The battery bay of a robot mower opens downward, and a plug-like cover closes it. Design the seal between them.

- The bay's wall is a rounded rectangle, 61.8 × 143.8 mm with 5.9 mm corners where the seal works, 5 mm above the mouth.
- The cover has a groove round it there. Its floor is 57 × 139 mm with 3.5 mm corners, and it is 4 mm high.
- The cover is pushed straight in, past a short lead-in at the mouth, and four screws hold it. They must not be needed to squeeze the seal.
- Hose jets from below, mud, frost and summer heat, for years. The cover comes off only to change the battery.

One a mower, 100,000 a year.

The seal works sideways, between groove floor and bay wall, so its squeeze comes from the sizes of the two parts and not from the screws. EPDM stands weather and frost. An endless moulded ring has no joint to leak.

The gap is (61.8 − 57) / 2 = 2.4 mm. The ring is 3 mm thick at its crest, so it is squeezed by a fifth.

The section is 3 mm high with a pointed outer side: 1.8 mm thick at its upper and lower edges, rising to the crest in the middle. The slopes let it ride over the lead-in when the cover goes in, and only the crest is pressed hard, which keeps the push low. In the 4 mm groove it has 0.5 mm free above and below, where the rubber can spread.

Its inside is 55.9 × 136.2 mm, 2% smaller than the groove's floor, so it is stretched into place and lies there taut. A ring that matched the floor and came out of the mould only 0.5 mm too long round could sag some 5 mm on a long side, out of the groove, and be nipped as the cover goes in. This one is nearly 8 mm shorter round than the floor, so moulding spread can't leave it slack. Stretched into place it thins by only 1%, so the squeeze stays at 19%. The mould parts at the crest.

CAD program (CadQuery, mm):

```python
"""Battery gasket."""

import cadquery as cq

REAR_FLOOR = 58
BATTERY_Z = 67
BAY_PLAN = [(27, 0, 0), (27, 72, 6), (89, 72, 6), (89, 0, 0)]
BAY_SEAL = 3
BAY_SQUEEZE = 0.5
BAY_CREST = 63

GROOVE_FLOOR = BAY_SQUEEZE - BAY_SEAL
TAUT = 0.98  # the ring's inside to the groove's floor: it is drawn as moulded, and stretched into place


def outline(grow):
    """The bay's rounded rectangle, drawn as moulded and set out by grow."""
    _, y, radius = BAY_PLAN[1]
    width = (BAY_PLAN[-1][0] - BAY_PLAN[0][0]) * TAUT + 2 * grow
    length = 2 * y * TAUT + 2 * grow
    return cq.Sketch().rect(width, length).vertices().fillet(radius * TAUT + grow)


def make_battery_gasket():
    """Its crest is squeezed by a fifth between the cover's groove and the bay's wall, 5 above the bay's mouth, which lies at z = 58."""
    half, middle, inside = BAY_SEAL / 2, (BAY_PLAN[0][0] + BAY_PLAN[-1][0]) / 2, GROOVE_FLOOR * TAUT
    ring = (
        cq.Workplane("XY", origin=(middle, 0, BAY_CREST))
        .placeSketch(
            outline(inside + 1.8).moved(cq.Location(cq.Vector(0, 0, -half))),
            outline(inside + BAY_SEAL),
            outline(inside + 1.8).moved(cq.Location(cq.Vector(0, 0, half))),
        )
        .loft(ruled=True)
    )
    opening = (
        cq.Workplane("XY", origin=(middle, 0, REAR_FLOOR))
        .placeSketch(outline(inside))
        .extrude(BATTERY_Z - REAR_FLOOR)
    )
    return ring.cut(opening)


result = make_battery_gasket()
```
